Owners should see how full the robot is without opening its lid. For that we want a clear insert in the middle of the solar panel.

Take the panel's top face as z = 0. The panel is 3.5 mm thick and has a round-ended slot, 165.2 x 21.2 mm, through it. Under it, with its upper face at z -13, lies a tray with a slot of 165 x 21 in line with the first. The space between panel and tray is free sideways. The panel is bonded in first, then the insert goes in from below, and the tray is screwed on last.

The top should be flush, so that water and leaves don't collect. A hand may lean on it. It gets full sun, up to about 65 °C, and pool water on both faces. 20,000 a year.

Panel above and tray below can trap the insert between them, so it needs no glue or screws. It is a long, round-ended cup, open underneath, in clear polycarbonate, which takes the heat and a leaning hand. It must be a UV-stabilised grade, since plain polycarbonate yellows and turns brittle in full sun.

The upper part tapers by 1 degree to 164.6 x 20.6 mm at its top, which is flush at z 0, and has about 0.3 mm to spare all round in the panel's slot. Below the panel the cup widens by 2.2 mm a side. That shoulder can't pass the slot, and the foot stands on the tray round the tray's own slot. The foot is 9.4 mm high in a space of 9.5, so the insert can't rattle much, and a hand's weight goes down into the tray and not into the solar cells.

Walls and top are about 1.6 mm, even enough to mould without sink marks. The tool is polished, and the gate is at the foot, out of sight.

The model, in OpenSCAD:

```openscad
// Window. Its shoulder lies under the panel and its foot on the tray. The panel's top face, z 0 in the brief, is at z 181 here.

$fn = 96;

DRAFT = 1.0;
HINGE_Z = 176;
KNUCKLE = 5;
LID_Z = [171.5, 174, HINGE_Z + KNUCKLE];  // underside, edge and top
PANEL_THICK = 3.5;
TRAY_Z = [166, 168];
WINDOW = [-90, 75, -10.5, 10.5];

function lean(depth, draft = DRAFT) = abs(depth) * tan(draft);

// A slot moved inward by inset (outward if negative), from start to end, tapering by draft.
module slot_pad(box, inset, start, end) {
    r = min(box[1] - box[0], box[3] - box[2]) / 2 - 0.05;
    height = end - start;
    hull()
        for (x = [box[0] + r, box[1] - r], y = [box[2] + r, box[3] - r])
            translate([x, y, start])
                cylinder(h = height, r1 = r - inset, r2 = r - inset - lean(height));
}

module window_body(depth) {
    under_panel = LID_Z[2] - PANEL_THICK - 0.1;
    union() {
        slot_pad(WINDOW, depth - 2.2, TRAY_Z[1] - depth / 4, under_panel - depth);
        slot_pad(WINDOW, depth, TRAY_Z[1] + 1, LID_Z[2] - depth);
    }
}

difference() {
    window_body(0);
    window_body(1.6);
}
```
